- Joins a work table to its slide in a glue robot. Datum: middle of the guide blocks' tops; a along travel, s across, z up.
- Four blocks at a ±17.65, s ±31. Each has M3 threads 3.5 deep, 15 apart along a and 20 along s.
- A belt clamp hangs below on two M3 screws at a -12.5 and -3.5, s -2.5.
- A sensor flag hangs below on M3 screws at a 10 and 20, s -5.
- Table legs 10 wide stand on top at s ±68, held by M5 screws at a ±30 that come from above.
- A fixed cover 122 wide passes over it, with its underside at z 10.
- End buffers have faces 476 apart; at least 400 of travel is needed.
- Load: 100 N anywhere on a table of 200 (s) x 150.
- 300 a year.

Travel sets the length. At 72 mm, the buffers leave 476 - 72 = 404 mm. The width is 146 mm, so that the plate reaches out past the cover and under the full width of both legs.

It is a plain 8 mm plate, milled from 6061-T6 on both faces, and it passes 2 mm under the cover. All block and clamp screws are counterbored 3 mm, which keeps their heads flush. The 5 mm left under each head lets an M3 x 8 screw enter the block by 3 mm without bottoming.

The leg and flag holes are tapped right through the plate.

With 100 N at the table's edge, one leg carries 100 x 168 / 136 = 124 N. At the outer row of block screws, 27 mm away, that gives 3,340 / 512 = 7 MPa across the metal left between the counterbores.

The model, in CadQuery:

```python
"""Saddle. x is a and y is s; the guide blocks' tops, z 0 in the brief, lie at z = 32 here."""

import cadquery as cq

SIDE_L = 500
BLOCK_HOLES = (15, 20)  # miniature profile rail 12
CARRIAGE_LEVEL = 32
CARRIAGE_T = 8
OVERTRAVEL = 2  # from each end of the rated travel to the buffers; the home sensor trips at one of these ends
GAUGE = 31
BLOCK_PITCH = 35.3
CLAMP = -8
REACH = 200
CLAMP_SCREWS = (-4.5, 4.5)
CLAMP_SCREW_S = -2.5
FLAG_SCREWS = (10, 20)
FLAG_SCREW_S = -5
BUFFER_T = 6
Y_END_T = 6
Y_BED_L = SIDE_L - 2 * Y_END_T
SADDLE_L = Y_BED_L - 2 * (BUFFER_T + REACH + OVERTRAVEL)
LEG_W = 10
LEG_X = 68
LEG_SCREW = 30
BOTH = (-1, 1)
CLEARANCE = {3: 3.4, 4: 4.5, 5: 5.5, 6: 6.6}
COUNTERBORE = {3: 6, 4: 8, 5: 9.5, 6: 11}


def corners(pitch, middle=(0, 0)):
    return [(middle[0] + i * pitch[0] / 2, middle[1] + j * pitch[1] / 2) for i in BOTH for j in BOTH]


def block_screws():
    return [p for middle in corners((BLOCK_PITCH, 2 * GAUGE)) for p in corners(BLOCK_HOLES, middle)]


result = (
    cq.Workplane("XY", origin=(0, 0, CARRIAGE_LEVEL))
    .box(SADDLE_L, 2 * LEG_X + LEG_W, CARRIAGE_T, centered=(True, True, False))
    .faces(">Z")
    .workplane(origin=(0, 0, 0))
    # guide block and belt clamp screws
    .pushPoints(block_screws() + [(CLAMP + a, CLAMP_SCREW_S) for a in CLAMP_SCREWS])
    .cboreHole(CLEARANCE[3], COUNTERBORE[3], 3)
    # M3 threads for the flag
    .pushPoints([(a, FLAG_SCREW_S) for a in FLAG_SCREWS])
    .hole(3)
    # M5 threads for the legs
    .pushPoints(corners((2 * LEG_SCREW, 2 * LEG_X)))
    .hole(5)
)
```
